Two of these guide an aluminium piston in an anodised aluminium bore, so that metal never rubs on metal. That makes 3,000 a year.

The bore is 28 H8, with two keyways 6.2 mm wide along it, on opposite sides. The piston is 27.4 mm in diameter, with a groove for each ring 6.2 mm wide and 24.85 mm at its root. The ring has to go on over the end of the piston. Two key feet pass under it, their tops 12 mm from the axis, and it must keep them from lifting out.

It slides at up to 300 mm/s, lightly greased, between room temperature and about 40 degrees above it. The worst load is a hand on the extended rod, at rest, which presses one ring against the bore with 520 N.

Acetal slides well on anodised aluminium with little grease, and a ring this small is quick to mould.

The outside is 27.85 mm. That leaves 0.15 mm of play in the bore and lifts the piston's land 0.22 mm clear of it. The wall is 1.5 mm. Between its 0.3 mm chamfers the ring bears on 5.4 mm, so 520 N gives 520 / (27.85 x 5.4) = 3.5 MPa. Pressed towards a keyway, it loses 6.2 mm of that width: 520 / (21.65 x 5.4) = 4.4 MPa, still light for acetal at rest.

A 2 mm split lets it spring over the piston; opening to 27.4 mm strains the wall by about 0.5% on average. The split also takes up heat: 40 degrees lengthens the ring by some 0.4 mm, which closes the gap a little and doesn't tighten the fit. The gate feeds an end face from inside the gap, so its mark stays off the running surface.

At 6 mm wide it has 0.2 mm of end play in the groove.

The part in build123d (millimetres):

```python
"""Wear ring. Split, to spring over the piston"""

from build123d import *

EDGE = 0.3
BORE_D = 28  # broached H8 with its keyways
WEAR_D = BORE_D - 0.15
WEAR_WALL = 1.5
WEAR_L = 6
WEAR_GAP = 2
WEAR_BORE = WEAR_D - 2 * WEAR_WALL
BASED = (Align.CENTER, Align.CENTER, Align.MIN)
HUNG = (Align.CENTER, Align.CENTER, Align.MAX)


def across(y):
    """The plane across the centreline at y: x to the right, z up, its normal forward."""
    return Plane.XZ.offset(-y)


def shaft(d, y0, y1, x=0, z=0, mode=Mode.ADD):
    with Locations(across(y1) * Pos(x, z)):
        Cylinder(d / 2, y1 - y0, align=BASED, mode=mode)


def bore(d, y0, y1, x=0, z=0):
    shaft(d, y0, y1, x, z, Mode.SUBTRACT)


def rims(builder, *places):
    """The round edges about the centreline at these (diameter, y)."""
    circles = builder.edges().filter_by(GeomType.CIRCLE)
    return [e for d, y in places for e in circles if abs(e.radius - d / 2) < 1e-4 and (e.arc_center - Vector(0, y, 0)).length < 1e-4]


with BuildPart() as ring:
    shaft(WEAR_D, 0, WEAR_L)
    bore(WEAR_BORE, 0, WEAR_L)
    chamfer(rims(ring, (WEAR_D, 0), (WEAR_D, WEAR_L)), EDGE)
    Box(WEAR_GAP, 3 * WEAR_L, WEAR_D, align=HUNG, mode=Mode.SUBTRACT)

result = ring.part
```
